- Closes the top, the left side and the rear left of a power supply's case, and holds its fan.
- Datum: x forward from the front panel, y right of centre, z up from the underside, mm.
- The case is 82.55 wide and 40.1 high, and slides in a bay: nothing may stand proud.
- Fan: 40 x 40 x 56, axis y -20.1, z 20.05, intake face x -306.2; screws of 4 on a 32 square. It draws 6.4 l/s through this part, to carry off 115 W at a rise of 15 K.
- Base: M3 threads under the top at x -79 and -278, y 35, and over the bottom edge at x -85 and -243, y -35. There its floor's underside is at z 0.8. Its rear wall, x -307 to -306, starts at y 0.2, but is notched back to y 3.7 from z 19.5 to 32.5, and has a screw hole at y 8, z 26.
- Hood: 0.8 sheet, continues top and left side from x -44; its left wall needs backing.
- Openings at most 5 across.
- 60,000 a year.

A 40 fan in a 40.1 case decides this shape: no sheet fits over or under the fan. The top is therefore cut away there. The left wall runs on past the fan and turns in behind it as a grille, and the fan is screwed to that.

The material is 0.8 galvanised steel from a progressive die. It needs a thread in one place only, and 0.8 still takes the shallow 120 degree countersinks, which are 0.55 deep.

- Grille: hexagons 3.55 across flats, 4.1 across corners, with webs of 0.85, just over the sheet's thickness.
- A tab on the grille steps in 1.0, lies inside the base's rear wall and carries a tapped collar for the screw there.
- The bottom flange runs in to y -30.5, under the base's raised floor.
- At the front a tongue 10 wide steps in 0.8 and runs 4 past the edge, behind the hood's wall.
- Slots of 2.4 x 10 cross top and left wall in two rows; the front edge cuts through the second.

The part in CadQuery (millimetres):

```python
"""Cover."""

from math import cos, hypot, radians, sin, tan
import cadquery as cq

WIDTH, HEIGHT = 82.55, 40.1
SIDE = WIDTH / 2
REAR = -307
NOSE = -44
BASE_T = 1.0
SKIN_T = 0.8
UNDER = HEIGHT - SKIN_T  # underside of cover and hood
TAB_Y = 30.5
TAB_W = 12
SCREW_Y = 35
TOP_SCREWS = (-79, -278)
FLOOR_SCREWS, JOGGLE_ANGLE = (-85, -243), 25  # the floor steps up over the cover's flange
LAP_X = NOSE - 2.2
LAP_L = 4
GRILLE_SCREW = (8, 26)
THREAD, COLLAR_H, HEAD_D, HEAD_CONE, HEAD_HOLE = 3, 1.0, 5.5, 120, 3.6  # M3 in extruded collars, shallow countersunk heads
SLOT_ROWS, SLOT_W, SLOT_L, SLOT_PITCH, SIDE_SLOTS = (-55.3, -44.5), 2.4, 10, 16.3, (9, 29)
LAP_Z = (SIDE_SLOTS[0] + SLOT_L / 2, SIDE_SLOTS[1] - SLOT_L / 2)
HEX_AF = 3.55
HEX_PITCH = 4.4
ROW = HEX_PITCH * sin(radians(60))
FAN = 40
FAN_L = 56
FAN_HOLES = 32
FAN_Y = -20.1
FAN_Z = HEIGHT / 2
FAN_X = REAR + SKIN_T
FAN_THREAD = 4
BAY_X, BAY_Y = FAN_X + FAN_L + 0.7, FAN_Y + FAN / 2 + 0.3  # corner of the fan's cut-out
FAN_SCREWS = [(FAN_Y + a * FAN_HOLES / 2, FAN_Z + b * FAN_HOLES / 2) for a in (-1, 1) for b in (-1, 1)]


def block(xs, ys, zs):
    """A box between two values on each axis."""
    size = [abs(b - a) for a, b in (xs, ys, zs)]
    return cq.Workplane("XY").box(*size, centered=False).translate((min(xs), min(ys), min(zs)))


def bent(plane, middle, t, r, ends):
    """A strip of sheet: its middle line on the plane, inside radius r, between two ends along the normal."""
    points = [cq.Vector(*p) for p in middle]
    sides = [cq.Vector(0, 0, 1).cross(b - a).normalized() for a, b in zip(points, points[1:])]
    corners = [
        (p, (a + b) * (t / 2 / (1 + a.dot(b))), a.cross(b).z)
        for p, a, b in zip(points, sides[:1] + sides, sides + sides[-1:])
    ]
    length = max(ends) - min(ends)
    section = cq.Workplane(plane).workplane(offset=min(ends))
    outline = [p - mitre for p, mitre, _ in corners] + [p + mitre for p, mitre, _ in corners[::-1]]
    strip = section.polyline(outline).close().extrude(length)
    for p, mitre, turn in corners[1:-1]:
        for s in (1, -1):
            edge = section.plane.toWorldCoords(p + mitre * s + cq.Vector(0, 0, length / 2))
            strip = strip.edges(cq.selectors.NearestToPointSelector(edge.toTuple())).fillet(r if s * turn > 0 else r + t)
    return strip


def comb(u, v, columns, rows):
    return [(u + (k + i % 2 / 2) * HEX_PITCH, v + i * ROW) for i in rows for k in columns]


def joggle(rise):
    return rise / tan(radians(JOGGLE_ANGLE))


t = SKIN_T
wall, top = t / 2 - SIDE, HEIGHT - t / 2
cover = bent("YZ", [(SIDE, top), (wall, top), (wall, t / 2), (-TAB_Y, t / 2)], t, t, (BAY_X, NOSE))
cover = cover.union(block((REAR + 0.5, BAY_X), (BAY_Y, SIDE), (UNDER, HEIGHT)))

# The left wall runs on past the fan and turns in as its grille
cover = cover.union(
    bent("XY", [(BAY_X, wall), (REAR + t / 2, wall), (REAR + t / 2, BAY_Y - 0.3)], t, t, (0, HEIGHT - 0.3))
)
cover = cover.cut(block((BAY_X - 8, BAY_X), (-SIDE, 0), (HEIGHT - 2.8, HEIGHT)))
cover = cover.cut(block((BAY_X - 1.2, BAY_X), (-SIDE, 0), (0, 2.2)))  # bend relief

(y, z), outer, inner = GRILLE_SCREW, REAR + t / 2, REAR + BASE_T + t / 2  # the grille's tab lies inside the rear wall
cover = cover.union(
    bent(
        "XY",
        [(outer, BAY_Y - 1), (outer, BAY_Y + 0.4), (inner, BAY_Y + 0.4 + joggle(BASE_T)), (inner, y + 4.5)],
        t,
        t,
        (z - TAB_W / 2, z + TAB_W / 2),
    )
)

# Extruded, tapped hole in the tab
collar = cq.Workplane("YZ", origin=(REAR + BASE_T, y, z))
cover = cover.union(collar.circle((THREAD + t) / 2).extrude(t + COLLAR_H))
cover = cover.cut(collar.circle(THREAD / 2).extrude(t + COLLAR_H))

# Countersunk holes in top, floor flange and grille
cover = (
    cover.copyWorkplane(cq.Workplane("XY", origin=(0, 0, HEIGHT)))
    .pushPoints([(x, SCREW_Y) for x in TOP_SCREWS])
    .cskHole(HEAD_HOLE, HEAD_D, HEAD_CONE, t)
)
cover = (
    cover.copyWorkplane(cq.Workplane("YX"))
    .pushPoints([(-SCREW_Y, x) for x in FLOOR_SCREWS])
    .cskHole(HEAD_HOLE, HEAD_D, HEAD_CONE, t)
)
cover = (
    cover.copyWorkplane(cq.Workplane("ZY", origin=(REAR, 0, 0)))
    .pushPoints([(z, y) for y, z in FAN_SCREWS])
    .cskHole(FAN_THREAD + 0.2, HEAD_D, HEAD_CONE, t)
)

# Two rows of slots over top and left wall; the second row straddles the seam.
top_slots = (
    cq.Workplane("XY", origin=(0, 0, HEIGHT))
    .pushPoints([(x, k * SLOT_PITCH) for x in SLOT_ROWS for k in range(-2, 3)])
    .rect(SLOT_W, SLOT_L)
    .extrude(-SKIN_T)
    .edges("|Z")
    .fillet(0.4)
)
left_slots = (
    cq.Workplane("XZ", origin=(0, -SIDE, 0))
    .pushPoints([(x, z) for x in SLOT_ROWS for z in SIDE_SLOTS])
    .rect(SLOT_W, SLOT_L)
    .extrude(-SKIN_T)
    .edges("|Y")
    .fillet(0.4)
)
cover = cover.cut(top_slots).cut(left_slots)

# Between the slots a tongue runs on inside the hood and backs its wall
cover = cover.cut(block((LAP_X - 0.7, NOSE), (-SIDE, 0), (LAP_Z[0] - 1.5 * t, LAP_Z[1] + 1.5 * t)))
cover = cover.union(
    bent(
        "XY",
        [(LAP_X - 2, wall), (LAP_X, wall), (LAP_X + joggle(t), wall + t), (NOSE + LAP_L, wall + t)],
        t,
        t,
        LAP_Z,
    )
)

# Hexagons of the grille, corners up and down
hexagons = (
    cq.Workplane("ZY", origin=(REAR, 0, 0))
    .pushPoints(
        [
            (FAN_Z + v, FAN_Y + u)
            for u, v in comb(0, 0, range(-4, 5), range(-4, 5))
            if hypot(u, v) < 17 and abs(u) < 16
        ]
    )
    .polygon(6, HEX_AF / cos(radians(30)))
    .extrude(-t)
)
cover = cover.cut(hexagons)

result = cover
```
